In a drone's payload release, a thin link has to swivel on the horn's pivot screw, some way behind the horn. This piece holds it there.

From the back face of the horn's arm, the link's middle plane lies 5.8 mm back. The link is 0.6 mm thick and its eye is 5.0 mm. It must turn freely through about 50° with the screw tight, and be able to shift at least 0.5 mm either way along the screw, since its other end runs in a narrow fork that sets its plane. The screw is M3 with a button head 5.7 mm across; it comes from behind and threads into the horn. The link pulls sideways with up to 37 N, or 85 N if the servo stalls. Expect dust, and only a film of grease from assembly. 1,500 a year.

A tight screw and a free link mean that the clamping force has to pass inside the eye. So I turn a stepped sleeve: a journal of 4.8 mm goes through the eye, and the screw's head bears on the journal's end instead of on the link.

The journal is 2 mm long, which lets the 0.6 mm link shift 0.7 mm each way from its middle plane. In front of it a 7 mm shoulder stops the link and gives a broad foot on the horn. Overall length is 5.8 plus half the journal: 6.8 mm.

The bore is 3.1 mm, close on the M3 screw, and leaves 0.85 mm of wall in the journal. At 37 N the eye presses on it with 37 / (4.8 × 0.6) = 13 MPa, which anodised 6061-T6 carries. It is turned from bar, parted off and faced to length. Small chamfers at both ends and at the bore's mouth guide the link and screw on.

CAD program (CadQuery, mm):

```python
"""Spacer. The origin is in the journal's free end, under the screw's head; z runs forward to the back of the horn's arm, at SPACER_L."""

import cadquery as cq

BREAK = 0.3  # chamfer on edges and mouths
PLATE_T = 5
RECESS_DEPTH = 2
SEAT_T = PLATE_T - RECESS_DEPTH
BORE_Z = 4.5
BIG_EYE = 5
EYE_PLAY = 0.2  # the link's eye runs as cut
SPACER_D, SPACER_BORE, JOURNAL_D, JOURNAL_L = 7, 3.1, BIG_EYE - EYE_PLAY, 2  # the link finds the fork's plane on the journal
HUB_T = 6
ARM_T = 3
SOCKET_DEPTH = 3.5
EAR_Z = 2.2
EAR_T = 2.5
SPLINE_TOP = 18.5
SERVO_Z = -SEAT_T - EAR_Z - EAR_T
HORN_Z = SERVO_Z + SPLINE_TOP - SOCKET_DEPTH
SPACER_Z = BORE_Z - JOURNAL_L / 2
SPACER_L = HORN_Z + HUB_T - ARM_T - SPACER_Z

spacer = (
    cq.Workplane("XY")
    # the link swivels on this journal; the screw's head bears on its end, and leaves the link free
    .circle(JOURNAL_D / 2)
    .extrude(JOURNAL_L)
    .faces("<Z")
    .edges()
    .chamfer(BREAK)
    .faces(">Z")
    .workplane()
    .circle(SPACER_D / 2)
    .extrude(SPACER_L - JOURNAL_L)
    .faces(">Z")
    .edges()
    .chamfer(BREAK)
    .faces("<Z")
    .workplane()
    .cskHole(SPACER_BORE, SPACER_BORE + BREAK, 90)
)

result = spacer
```
